- Carries a motor's magnet ring on a hollow shaft and drives a brake disc. 4,560 rpm; motor 2.4 N m rated, brake 3 N m.
- Datum: the step on the shaft where Ø32 grows to Ø34; z runs toward the gear.
- Shaft: Ø34 from z = 0 to 18.5. A 1.5 mm shim and a bearing follow; fitting must not load that bearing.
- Fixed bearing hub: Ø54, from z = 20 onward, inside the magnets.
- Magnet ring: bore Ø62, from z = 8.5 to 25.5.
- Brake disc: z = −1 to 1, free to slide. Its hole is Ø43.06 with two flats 40.06 apart.
- Fixed brake plates: bore Ø45, up to z = 3. A fixed dust sleeve ends at z = −2.
- Joints are overhauled, so it must come off the shaft again.
- Dry brake dust, 5 to 40 °C.
- 800 a year.

One turned piece of C45 does both jobs. Steel holds a press fit and gives the brake disc hard flats to slide on.

The bore is 0.04 mm under the Ø34 shaft. A lip at the brake's end stops on the shaft's step, so the pressing force goes into the shaft and not into the bearing.

The magnets must reach over the fixed hub, so the gear end is a cup. Its Ø56 inside clears the hub by 1 mm, and its Ø61.9 outside leaves 0.05 mm a side for adhesive. That makes a rim of about 3 mm. A Ø66 shoulder sets the magnets' place along the shaft.

The narrow end is Ø43, which clears the brake plates by 1 mm. Two flats milled 40 mm apart drive the disc with 0.06 mm of play. Two M4 threads on a 50 mm circle take a puller for overhaul.

CAD program (FreeCAD, mm):

```python
"""Medium yoke. The shaft's step, the brief's datum, lies at z = -11 here; z runs toward the gear."""

import math
import FreeCAD as App
import Part
from FreeCAD import Vector

PITCH = {4: 0.7}  # ISO 261
TAP_DRILL = {4: 3.3}
LEAD_IN = 0.5

BEARING_WIDTH = 7  # ISO 15 series 618
HUB_RISE, HUB_LAND = 3, 6  # hub above the web, land between the bearings
YOKE_WALL, YOKE_FLAT, YOKE_LIP, PULLER_M = 3, 1.5, 1.5, 4
BOND_GAP = 0.1
SHIM = 1.5  # chosen to take up the rotor's end play, as the wave generator thrusts both ways
BRAKE_PLATE, BRAKE_DISC = 2, 2

gear_z = 26
web = 6
sleeve_l = 8
shaft_d = 35
stack = 15
winding = 5.5
rotor_bore = 62
yoke_press = 0.04  # the middle of H6/s5

hub_top = gear_z + HUB_RISE
hub_foot = hub_top - 2 * BEARING_WIDTH - HUB_LAND
hub_d = rotor_bore - 2 * YOKE_WALL - 2
stack_top = gear_z - web - 1 - winding
stack_foot = stack_top - stack
disc_z = -sleeve_l - BRAKE_PLATE - BRAKE_DISC
yoke_d = shaft_d - 1
yoke_end = disc_z - 0.5
yoke_stop = yoke_end + YOKE_LIP
tail_d = shaft_d - 3
yoke_seat = hub_foot - SHIM
yoke_foot = stack_foot - 3
drive_d = shaft_d + 8


def turn(points):
    """Revolves an outline of radius and z."""
    outline = [Vector(r, 0, z) for r, z in points]
    face = Part.Face(Part.makePolygon(outline + outline[:1]))
    return face.revolve(Vector(0, 0, 0), Vector(0, 0, 1), 360)


def chamfered(points):
    """An outline in which a third number chamfers that corner."""
    out = []
    for before, corner, after in zip(points[-1:] + points, points, points[1:] + points[:1]):
        if len(corner) == 2:
            out.append(corner)
            continue
        for other in (before, after):
            share = corner[2] / math.dist(corner[:2], other[:2])
            out.append((corner[0] + (other[0] - corner[0]) * share, corner[1] + (other[1] - corner[1]) * share))
    return out


def block(x, y, z):
    """A box between three pairs of coordinates."""
    size = [abs(b - a) for a, b in (x, y, z)]
    return Part.makeBox(*size, Vector(min(x), min(y), min(z)))


def yoke_outside():
    """From the brake's end to the rim that reaches over the hub."""
    seat, shoulder = (rotor_bore - BOND_GAP) / 2, rotor_bore / 2 + 2
    return [
        (drive_d / 2, yoke_end, LEAD_IN),
        (drive_d / 2, yoke_foot),
        (shoulder, yoke_foot),
        (shoulder, stack_foot - 1),
        (seat, stack_foot - 1),
        (seat, stack_top + 1, LEAD_IN),
    ]


def yoke_inside():
    """Its lip stops on the shaft's step, so that the press doesn't load the bearings."""
    bore, lip = (yoke_d - yoke_press) / 2, tail_d / 2 + 0.2
    return [
        (hub_d / 2 + 1, stack_top + 1),
        (hub_d / 2 + 1, yoke_seat),
        (bore, yoke_seat, 0.3),
        (bore, yoke_stop),
        (lip, yoke_stop),
        (lip, yoke_end),
    ]


def yoke_holes():
    """Blind puller screw holes, tapped from the yoke's foot."""
    depth = 6
    drilled = depth + 3 * PITCH[PULLER_M]  # the drill goes on past a blind thread
    holes = []
    for side in (1, -1):
        foot = Vector(side * (drive_d + 7) / 2, 0, yoke_foot)
        thread = Part.makeCylinder(PULLER_M / 2, depth, foot)
        holes.append(thread.fuse(Part.makeCylinder(TAP_DRILL[PULLER_M] / 2, drilled, foot)))
    return holes


yoke = turn(chamfered(yoke_outside() + yoke_inside()))
for side in (1, -1):  # two flats drive the brake disc
    yoke = yoke.cut(block(
        (-drive_d, drive_d),
        (side * (drive_d / 2 - YOKE_FLAT), side * drive_d),
        (disc_z - 1, yoke_foot - 1),
    ))
for hole in yoke_holes():
    yoke = yoke.cut(hole)

result = yoke.removeSplitter()
Part.show(result)
```
